- Feeds nitrogen to a row of jets in the back wall of a storage bay. It sits on the wall's rear face and forms a closed gas passage with it.
- Datum: the middle of the row of jets.
- The jets are eight 3 mm holes in flat sheet, one above the other at 48 mm pitch.
- Gas arrives through a round boss, 20 mm in diameter, 160 mm above the datum. The boss needs a flat seat, and its spigot, 14 mm in diameter and 1.21 mm long, must not stick into the passage.
- Flow: up to 100 L/min. All jets should get gas, also those farthest from the boss.
- A partition's edge lies 39 mm to one side.
- The joint to the wall must be closable all round. Inside it sees only clean, dry nitrogen.
- Ten bays a cabinet, 60 cabinets a year: 600.

The wall already forms one side of the passage, so this part only adds a shallow channel. It is a flat strip of 1.21 mm stainless 304, 420 × 50 mm, punched and embossed on a turret press. That needs no folded ends and no corners to weld shut.

- **Channel.** It is 3 mm deep inside, 30 mm wide at the wall and 24 mm at its floor. That makes 27 × 3 = 81 mm², against 57 mm² for all eight jets, so the jets are the narrower passage and the far ones still get gas.
- **Length.** The channel is 396 mm long at the wall; the outer jets are 336 mm apart.
- **Seat.** The flat top, 24 mm wide, carries the 20 mm boss with 2 mm to spare each side. The 14.2 mm hole takes the spigot, which ends flush inside.
- **Rim.** At least 10 mm of flat sheet surrounds the channel, for welding and sealing to the wall.

The part in FreeCAD (millimetres):

```python
"""Plenum cover. Its embossed rib leads the gas along a bay's row of jets.

The origin is the middle of the row, on the wall's rear face; x points up and z away from the wall.
"""

import FreeCAD as App
import Part
from FreeCAD import Vector

T = 1.21
INLET_AT = (170, 160)
PLENUM, RIB, RIB_H = (420, 50), (390, 24, 6), 3  # behind the jets
SPIGOT_D = 14

length, width, r = RIB


def rib(z):
    """The rib's body: its 45 degree flanks rise from z, above a 1 mm straight foot."""
    l, w, h = length + 2 * RIB_H, width + 2 * RIB_H, RIB_H + 1
    body = Part.makeBox(l, w, h, Vector(-l / 2, -w / 2, z - 1))
    upright = [e for e in body.Edges if e.BoundBox.ZLength > h / 2]
    body = body.makeFillet(r + RIB_H, upright)
    top = [e for e in body.Edges if abs(e.CenterOfMass.z - (z + RIB_H)) < 1e-4]
    return body.makeChamfer(RIB_H, top)


cover = Part.makeBox(*PLENUM, T, Vector(-PLENUM[0] / 2, -PLENUM[1] / 2, 0))
cover = cover.fuse(rib(T)).removeSplitter()
cover = cover.cut(rib(0))
cover = cover.cut(
    Part.makeCylinder(SPIGOT_D / 2 + 0.1, T + RIB_H + 2, Vector(INLET_AT[1], 0, -1))
)

result = cover
Part.show(result)
```
